Eight of these guide a lift carriage along a painted steel tube, 80 mm square with corner radii of 6 mm. The axle's centre lies 23 mm from the tube's face, adjustable by 0.5 mm, and 84 mm is free between the carriage's side members. Each turns on two 6002 bearings, 15 x 32 x 9 mm, one at each end, with a spacer tube 20 mm across between their inner rings. The worst one is pressed on the tube with 600 N. Travel is up to 800 mm/s, back and forth for two shifts a day, in air full of coating powder, so grease on the track is ruled out. The carriage bears electrostatic powder guns, and a wire through a drag chain earths it. At 120 machines a year, 960 are needed.

A roller that must run dry on painted steel suggests plastic, and I choose acetal: it needs no grease, runs quietly and turns cleanly from bar. A steel roller would mark the track and grind powder into it. Acetal insulates, though, so the carriage must never run without its earth wire: charged up by the guns, it could spark and light the powder.

The axle's position sets the diameter at 46 mm. I make it 66 mm long, just inside the tube's 68 mm flat, so that the load spreads over the full face and no edge rides on a corner radius. At 800 mm/s it turns at about 330 rpm, which is easy work for the bearings.

Each end has a seat 9 mm deep, bored 0.08 mm under the bearing's 32 mm so that the outer ring is held by a press fit. Between the seats the bore is 28 mm: that leaves a 2 mm shoulder behind each outer ring and clears the spacer tube. About 7 mm of plastic remains over the bearings. The outer edges have 0.5 mm chamfers.

The part in CadQuery (millimetres):

```python
"""Roller."""

import cadquery as cq

ROLLER_D = 46
ROLLER_L = 66
ROLLER_BORE = 28
BEARING_6002 = (15, 20.4, 32, 9)
SEAT_TIGHT = 0.08

_, _, seat, width = BEARING_6002

result = (
    cq.Workplane("XY")
    .cylinder(ROLLER_L, ROLLER_D / 2)
    .faces(">Z").workplane().hole(ROLLER_BORE)
    .faces(">Z").workplane().hole(seat - SEAT_TIGHT, width)
    .faces("<Z").workplane().hole(seat - SEAT_TIGHT, width)
    .faces("<Z or >Z").edges().chamfer(0.5)
)
```
